This is the left rear side panel of a pool robot, and the charging socket sits in it. x is from the centre, y back from the wheel axle, z up from the pool floor.

The skin's half width is 128 at z 61 to 92, 114 at z 164 and 96 at z 199. The tail cover's edge runs through (y, z) 181, 190; 240, 161; 299, 120; 326, 63; 300, 21. The body's edge runs through about 104, 149; 179, 109; 224, 62; 262, 20. In front, the dome ends 0.4 ahead of a plane through (y, z) 151, 200 and 115, 149, 35° from upright; above, the top cover's lower edge passes 150, 199.

Bosses for 2.9 mm thread-forming screws end at (x, y, z) 84, 164.5, 186, upright, and at 85, 226, 151; 73, 264, 126; 51, 313, 62, these three rising 40° to the rear. The socket, M8 with an 11 mm flange, points sideways at y 302, z 74, its flange seated at x 64. A rubber cover, 32.5 x 50, closes it, tethered by a 3.2 mm stud at y 287.

The 6.5 kg robot bumps walls at 0.2 m/s. Sun and chlorine; 30,000 a year.

A bump brings only ½ x 6.5 x 0.2² = 0.13 J, and under 1 J even with the water in the hull, so sunlight decides the material: ASA, injection moulded with a 3 mm wall that follows the given skin.

No screw should show. Four tabs reach inward from the wall to the bosses, each 3 thick and 10 or 13 wide. The mould opens sideways, so the tabs' holes need a slide. I draw all four holes along the 40° direction, and one slide then cores them all. The uppermost screw stands upright, so its hole is a slot long enough to let it through.

The socket sits at the bottom of a 14 mm pocket with 2.5 mm walls, which keeps its flange well behind the skin. Round the pocket the surface is sunk by 1.2 in the outline of the rubber cover, with 0.2 of play that the draft widens to 0.3 to 0.5 at the skin, so that the cover's edge is shielded. A 3 mm hole takes the tether's stud.

The model, in CadQuery:

```python
"""Left trim."""

import math
import cadquery as cq

WALL, THIN, DRAFT, LEAST_DRAFT = 3, 2.5, 0.7, 0.55
GAP = 0.4  # between covers
SMALL = 2.9  # thread-forming screws
CLEAR = {SMALL: 3.3}
PUMP_RISE = 40
HUMP_Y = 150
HUMP = [
    (8, 0, -12, 218, 338, 118, 8, 1.4, 0.12),
    (22, 0, -12, 214, 353, 122, 8, 1.4, 0.12),
    (38, 0, -12, 208, 364, 125, 8, 1.4, 0.12),
    (61, 0, -12, 198, 370, 128, 8, 1.42, 0.12),
    (92, 0, -12, 180, 361, 128.5, 8, 1.62, 0.12),
    (119, 0, -12, 162, 338, 127.5, 10, 1.9, 0.11),
    (138, 0, -12, 153, 318, 124, 14, 2.1, 0.09),
    (150, 0, -5, 150, 300, 120, 13, 2.25, 0.11),
    (164, 0.055, 0, 150, 276, 114, 4.8, 2.35, 0.1),
    (175, 0.09, 0, 150, 258, 108.5, 3.05, 2.4, 0.04),
    (184, 0.11, -6, 150, 246, 104, 2.55, 2.45, 0),
    (192, 0.115, -17, 148, 240, 99.5, 2.45, 2.5, 0),
    (199, 0.115, -22, 145, 238, 96, 2.42, 2.6, 0),
    (206, 0.115, -20, 141, 235, 93.5, 2.36, 2.8, 0),
    (214, 0.115, -12, 135, 227, 90, 2.3, 3, 0),
    (222, 0.115, 1, 126, 210, 85, 2.25, 3.2, 0),
    (229, 0.115, 17, 114, 186, 76, 2.2, 3.1, 0),
    (234, 0.115, 33, 102, 161, 62, 2.2, 2.7, 0),
    (237.5, 0.115, 52, 94, 134, 40, 2.1, 2.2, 0),
    (239.3, 0.115, 82, 90, 98, 8, 2, 2, 0),
]
LOWER_ROWS = (0, 13.5)
SECTIONS = 42
BEAK_ROW = 12  # the dome's brim and the top cover's lower edge
SEAM_Y, SEAM_Z, SEAM_LEAN = 151, 200, 35  # the plane between the dome and the covers behind it
SKIRT_WIDEST = 30
DECK_Z = 149.6
SKIRT = [(10, 283, 181.5, 2.75), (20, 282.5, 181, 2.75), (27, 279, 179.5, 2.56), (38, 274, 178, 2.46), (62, 270, 176, 2.46),
         (93, 253, 172, 2.46), (118, 222, 164, 2.34), (135, 196, 154, 2.3), (145, 180, 143, 2.3), (DECK_Z, 172, 133, 2.3)]
TRIM_EDGE = [(151, 200), (181, 190), (211, 177), (240, 161), (270, 141), (299, 120), (320.5, 94), (326.5, 63), (322.5, 44), (315, 30), (300, 21), (280, 17)]
TRIM_POSTS = [(84, 164.5, 186), (85, 226, 151), (73, 264, 126), (51, 313, 62)]  # where a trim's tabs meet the top cover's boss and the tail's three
TRIM_TABS, TRIM_TAB_END = (13, 10, 10, 10), 4.5
PORT_Y, PORT_Z, PORT_FLOOR, PORT_D = 302, 74, 64, 14
PORT_COVER = [(283, 63), (293.5, 63), (293.5, 52), (300, 48), (309, 48), (315.5, 52), (315.5, 92), (309, 98), (300, 98), (293.5, 94), (293.5, 85), (283, 85)]
PORT_SUNK = 1.2
PORT_STUD = (287, PORT_Z)
SOCKET_D = 8


def sin(angle):
    return math.sin(math.radians(angle))


def cos(angle):
    return math.cos(math.radians(angle))


def tan(angle):
    return math.tan(math.radians(angle))


def steps(start, end, count):
    return [start + (end - start) * k / count for k in range(count + 1)]


def row_at(rows, u):
    """A row between the rows of a table, on a fair curve through them that never overshoots; u counts rows."""
    k = min(max(int(u), 0), len(rows) - 2)
    t, row = u - k, []
    for column in zip(*rows):
        rises = [column[i + 1] - column[i] for i in (max(k - 1, 0), k, min(k + 1, len(rows) - 2))]
        p, q = (2 * a * b / (a + b) if a * b > 0 else 0 for a, b in zip(rises, rises[1:]))
        row.append(column[k] + t * p + t * t * (3 * rises[1] - 2 * p - q) + t ** 3 * (p + q - 2 * rises[1]))
    return row


def crossing(function, low, high):
    """Where a rising function passes zero."""
    for _ in range(30):
        middle = (low + high) / 2
        low, high = (low, middle) if function(middle) > 0 else (middle, high)
    return middle


def row_for(rows, value):
    """The row whose first column has this value."""
    return row_at(rows, crossing(lambda u: row_at(rows, u)[0] - value, 0, len(rows) - 1))


def oval(angle, fullness):
    """A point on the quarter of a unit oval: 2 is a circle, 8 nearly a square."""
    reach = (abs(sin(angle)) ** fullness + abs(cos(angle)) ** fullness) ** (-1 / fullness)
    return reach * cos(angle), reach * sin(angle)


def spread(points, count):
    """Points at even steps along a line of many."""
    run = [0]
    for a, b in zip(points, points[1:]):
        run.append(run[-1] + math.dist(a, b))
    result = []
    for s in steps(0, run[-1], count):
        i = min(sum(r <= s for r in run), len(run) - 1) - 1
        a, b = cq.Vector(points[i]), cq.Vector(points[i + 1])
        result.append(a + (b - a) * ((s - run[i]) / (run[i + 1] - run[i])))
    return result


def inset(net, depth):
    """A net of points, moved square to its surface."""
    def along(line, k):
        if 0 < k < len(line) - 1:
            return (line[k + 1] - line[k]).normalized() + (line[k] - line[k - 1]).normalized()
        return line[1] - line[0] if k == 0 else line[-1] - line[-2]

    columns = list(zip(*net))
    return [[p - along(line, j).cross(along(columns[j], i)).normalized() * depth for j, p in enumerate(line)] for i, line in enumerate(net)] if depth else net


def fair(points, tangents=None):
    return cq.Edge.makeSpline(points, tangents, parameters=list(range(len(points))), scale=False)


def flipped(point):
    return cq.Vector(-point.x, point.y, point.z)


def beyond(plane, gap=0.0):
    """All that lies on the side to which a plane points."""
    return cq.Workplane(plane).workplane(offset=gap).box(1400, 1400, 700, centered=(True, True, False))


def rod_x(d, x0, x1, at):
    """A cylinder along x, at (y, z)."""
    return cq.Workplane("YZ", origin=(x0, *at)).circle(d / 2).extrude(x1 - x0)


def post_x(d, x0, x1, at):
    """A drafted boss or bore along x: d across at x0, wider toward x1."""
    height = x1 - x0
    cone = cq.Solid.makeCone(d / 2, d / 2 + height * tan(DRAFT), height, cq.Vector(x0, *at), cq.Vector(1, 0, 0))
    return cq.Workplane(obj=cone)


def shrunk(points, by):
    """The corners of an anticlockwise outline whose sides are moved inward."""
    corners = [cq.Vector(*p) for p in points]
    inward = [cq.Vector(0, 0, 1).cross(b - a).normalized() for a, b in zip(corners, corners[1:] + corners[:1])]
    result = []
    for k, p in enumerate(corners):
        a, b = inward[k - 1], inward[k]
        area = a.x * b.y - a.y * b.x
        result.append((p.x + by * (b.y - a.y) / area, p.y + by * (a.x - b.x) / area))
    return result


PUMP = (0, cos(PUMP_RISE), sin(PUMP_RISE))
SEAM = cq.Plane((0, SEAM_Y, SEAM_Z), (1, 0, 0), (0, -cos(SEAM_LEAN), sin(SEAM_LEAN)))
BEAK = cq.Plane((0, HUMP_Y, HUMP[BEAK_ROW][0]), (1, 0, 0), (0, -HUMP[BEAK_ROW][1], 1))


def hump_outline(u):
    """The left half of one outline of the hump, from front to rear."""
    z, slope, front, widest, rear, half, n_front, n_rear, taper = row_at(HUMP, u)
    plan = [(half * s * (1 - taper * c * c), widest - (widest - front) * c) for c, s in (oval(a, n_front) for a in range(91))]
    plan += [(half * c, widest + (rear - widest) * s) for c, s in (oval(a, n_rear) for a in range(1, 91))]
    return spread([(x, y, z + slope * (y - HUMP_Y)) for x, y in plan], 36)


def hump(depth):
    """The hump between its lower rows, this far under the skin."""
    levels = steps(*LOWER_ROWS, SECTIONS)
    net = [[flipped(line[1]), *line, flipped(line[-2])] for line in map(hump_outline, levels)]
    net = [line[1:-1] for line in inset(net, depth)]
    for end in (0, -1):
        slope = row_at(HUMP, levels[end])[1]
        level = sum(p.z - slope * p.y for p in net[end]) / len(net[end])
        net[end] = [cq.Vector(p.x, p.y, level + slope * p.y) for p in net[end]]
    wires = []
    for line in net:
        half = fair(line, [cq.Vector(line[1].x, 0, 0), cq.Vector(-line[-2].x, 0, 0)])
        wires.append(cq.Wire.assembleEdges([half, half.mirror("YZ")]))
    return cq.Workplane(obj=cq.Solid.makeLoft(wires))


def hump_x(y, z):
    """Half the hump's width at a place."""
    def height(u):
        row = row_at(HUMP, u)
        return row[0] + row[1] * (y - HUMP_Y)

    u = crossing(lambda u: height(u) - z, 0, len(HUMP) - 1)
    _, _, front, widest, rear, half, n_front, n_rear, taper = row_at(HUMP, u)
    c, n = ((widest - y) / (widest - front), n_front) if y < widest else ((y - widest) / (rear - widest), n_rear)
    return half * max(1 - c ** n, 0) ** (1 / n) * (1 - taper * c * c * (y < widest))


def skirt_x(y, z):
    _, rear, half, n = row_for(SKIRT, z)
    return half * max(1 - (max(y - SKIRT_WIDEST, 0) / (rear - SKIRT_WIDEST)) ** n, 0) ** (1 / n)


def shoulder():
    """The line where the body meets this panel, as (y, z) from the top down."""
    heights = [DECK_Z - 1, 145, 139, 131, 121, 109, 95, 80, 65, 52, 41, 32, 26, 20]
    return [(crossing(lambda y: hump_x(y, z) - skirt_x(y, z), 80, 272), z) for z in heights]


def trim_outline():
    """The side trim as seen from the side, drafted inward."""
    top = [cq.Vector(y, z) for y, z in TRIM_EDGE]
    low = spread([(y - 0.5, z - 0.5) for y, z in shoulder()], 24)[::-1]
    top = [top[0] + (top[0] - top[1]) * 0.6, *top, low[0] + cq.Vector(0, -3)]

    def grown(line, x):
        result = []
        for k, p in enumerate(line):
            w = (line[min(k + 1, len(line) - 1)] - line[max(k - 1, 0)]).normalized()
            q = p + cq.Vector(-w.y, w.x) * ((x - hump_x(p.x, p.y)) * tan(1))
            result.append(cq.Vector(x, q.x, q.y))
        return result

    wires = []
    for x in (30, 150):
        a, b = grown(top, x), grown(low, x)
        wires.append(cq.Wire.assembleEdges([
            cq.Edge.makeSpline(a),
            cq.Edge.makeLine(a[-1], b[0]),
            fair(b),
            cq.Edge.makeLine(b[-1], a[0]),
        ]))
    return cq.Workplane(obj=cq.Solid.makeLoft(wires, ruled=True))


TRIM_SEATS = [cq.Plane(at, (1, 0, 0), PUMP if k else (0, 0, 1)) for k, at in enumerate(TRIM_POSTS)]  # each screw is driven along its boss

middle = hump(WALL / 2)
trim = (
    hump(0)
    .intersect(trim_outline())
    .cut(hump(WALL))
    .cut(beyond(SEAM))
    .cut(beyond(BEAK, -GAP))
    .cut(cq.Workplane("XY", origin=(0, 200, 0)).box(150, 120, TRIM_EDGE[-1][1] + 0.2, centered=False))
)

tab_length = TRIM_TAB_END + 40
tab_growth = 2 * tab_length * tan(LEAST_DRAFT)
for seat, wide in zip(TRIM_SEATS, TRIM_TABS):
    tab = (
        cq.Workplane(cq.Plane(seat.origin, seat.yDir, (1, 0, 0)))
        .workplane(offset=-TRIM_TAB_END)
        .center(0, -WALL / 2 - 0.06)
        .rect(wide, WALL)
        .workplane(offset=tab_length)
        .rect(wide + tab_growth, WALL + tab_growth)
        .loft(ruled=True)
    )
    trim = trim.union(tab.intersect(middle))

# All lie along the 40° direction of the three lower bosses; the uppermost is a slot that lets an upright screw through.
reach, clear = 8, CLEAR[SMALL]
x, y, z = TRIM_POSTS[0]
trim = trim.cut(
    cq.Workplane(cq.Plane((x, y, z - WALL / 2), (1, 0, 0), PUMP))
    .workplane(offset=-reach)
    .rect(clear, clear * sin(PUMP_RISE) + WALL * cos(PUMP_RISE))
    .extrude(reach + clear + 4)
)
for seat in TRIM_SEATS[1:]:
    trim = trim.cut(cq.Workplane(seat).workplane(offset=-reach).circle(clear / 2).extrude(reach + 0.5))

trim = trim.cut(beyond(cq.Plane((0, *TRIM_EDGE[-3]), (1, 0, 0), (0, sin(PUMP_RISE), -cos(PUMP_RISE)))))  # land for the gate

port = PORT_Y, PORT_Z
corners = shrunk(PORT_COVER, -0.2)
cover = cq.Sketch().polygon([*corners, corners[0]]).vertices().fillet(2.7)
cover_seat = (
    cq.Workplane("YZ", origin=(60, 0, 0))
    .placeSketch(cover)
    .extrude(50, taper=-LEAST_DRAFT)
    .cut(hump(PORT_SUNK))
)
trim = (
    trim
    .union(post_x(PORT_D + 2 * THIN, PORT_FLOOR - THIN, 110, port).intersect(middle))
    .cut(cover_seat)  # seat of the cover
    .cut(post_x(PORT_D, PORT_FLOOR, 110, port))
    .cut(rod_x(SOCKET_D + 0.3, 60, 80, port))
    .cut(rod_x(3, 70, 110, PORT_STUD))
)

result = trim
```
